Two cross walls divide a vehicle's hull into battery, drive and electronics bays. The same piece serves front and rear, turned half round. Datum: hull centreline and ground, in mm.

- It fills the hull between ±384, from the floor at 238 to the deck's underside at 826.
- Drive chains run through on both sides, between 248 and 334 from the centreline and up to 495 high.
- Cable bundles pass on both sides, above 600, over rubber edge trim made for 4 mm plate.
- Lengthwise walls end on it at 220 to 228 from the centreline, up to 560 high. Each can push it sideways with 2.6 kN; the floor takes their lengthwise pull.
- A 120 mm square fan blows through at (45, 390), on M4 screws 105 apart each way.
- One of the two carries an upright fuse holder, 40 wide, centred at (0, 696), on M6 screws 116 apart. One carries a bilge switch on an M8 bolt at (−90, 290).
- The deck may put 4.9 kN on one wall.
- Dry, but condensation is possible. 100 a year.

The loads act in the plate's own plane, so the openings matter more. At window height 182 mm of plate remains across the wall. In 4 mm thickness, 4,900 N gives about 7 MPa. Bending is worse: above each window only a 36 mm band of plate spans the 290 mm. With the whole load in the middle of one band and its ends held by the plate beside it, the moment is 4,900 x 290 / 8 = 178,000 Nmm. Over a section modulus of 4 x 36² / 6 = 864 mm³ that gives about 206 MPa. S355 yields at 355 MPa, so the band holds with a factor of 1.7, without counting the deck's own stiffness. I use 4 mm S355, laser-cut and welded in.

Notches open to the floor let the chains through. They run from 236 to 348 mm off centre and up to 540 mm, which leaves at least 12 mm beside the chain pins. Their top corners have 20 mm radii.

Two windows of 290 x 190 mm with 40 mm corners pass the cables. A 100 mm web between them takes the fuse holder upright. The fan gets a 116 mm opening.

Both walls carry every hole, although only one needs the fuse threads and one the bilge switch. That keeps a single piece for both places, at the price of a few unused holes. M4 and M6 threads are cut directly in the plate, so fan and fuse holder need no nuts.

CAD program (build123d, mm):

```python
"""Bulkhead, drawn lying flat: X runs across from the hull's centreline, Y is the height above ground."""

from build123d import *

SHEET = 4
PLATE = 6
THICK = 8
CLEAR = {3: 3.4, 4: 4.5, 5: 5.5, 6: 6.6, 8: 9, 10: 11, 12: 13.5, 16: 17.5}
HULL_Y = 390
INNER_Y = HULL_Y - PLATE
BELLY_Z, DECK_Z = 232, 834
FLOOR_Z, DECK_UNDER = BELLY_Z + PLATE, DECK_Z - THICK
BULKHEAD_WINDOW = (50, 340, 600, 790)
CHAIN_NOTCH = (236, 348, 540)
WINDOW_CORNER = 40
BILGE_AT = (-90, 290)
FAN_AT = (45, 390)
FAN_BORE = 116
FAN_HOLES = (52.5, 52.5)
FUSE_AT, FUSE_HOLES = (0, 696), (58, 0)  # upright, used on the front bulkhead only


def corners(half, centre=(0, 0)):
    """The two or four holes of a rectangular pattern."""
    return sorted({(centre[0] + i * half[0], centre[1] + j * half[1]) for i in (-1, 1) for j in (-1, 1)})


def both_sides(half):
    """A whole outline from its half at positive x."""
    return half + [(-x, y) for x, y in reversed(half) if x]


def bulkhead_window(grow=0):
    inner, outer, sill, head = BULKHEAD_WINDOW
    with BuildSketch() as window:
        RectangleRounded(outer - inner + 2 * grow, head - sill + 2 * grow, WINDOW_CORNER + grow)
    return window.sketch


FAN_SCREWS = corners(FAN_HOLES, FAN_AT)
WINDOWS = corners((sum(BULKHEAD_WINDOW[:2]) / 2, 0), (0, sum(BULKHEAD_WINDOW[2:]) / 2))
FUSE_SCREWS = corners(FUSE_HOLES[::-1], FUSE_AT)

near, far, notch = CHAIN_NOTCH
half = [(near, FLOOR_Z), (near, notch), (far, notch), (far, FLOOR_Z), (INNER_Y, FLOOR_Z), (INNER_Y, DECK_UNDER)]
window = bulkhead_window()
with BuildPart() as bulkhead:
    with BuildSketch() as outline:
        Polygon(*both_sides(half), align=None)
        fillet(outline.vertices().filter_by_position(Axis.Y, notch, notch), 20)
        with Locations(*WINDOWS):
            add(window, mode=Mode.SUBTRACT)
    extrude(amount=SHEET)
    for places, diameter in [([BILGE_AT], CLEAR[8]), ([FAN_AT], FAN_BORE), (FAN_SCREWS, 4), (FUSE_SCREWS, 6)]:
        with Locations(*places):
            Hole(diameter / 2)

result = bulkhead.part
```
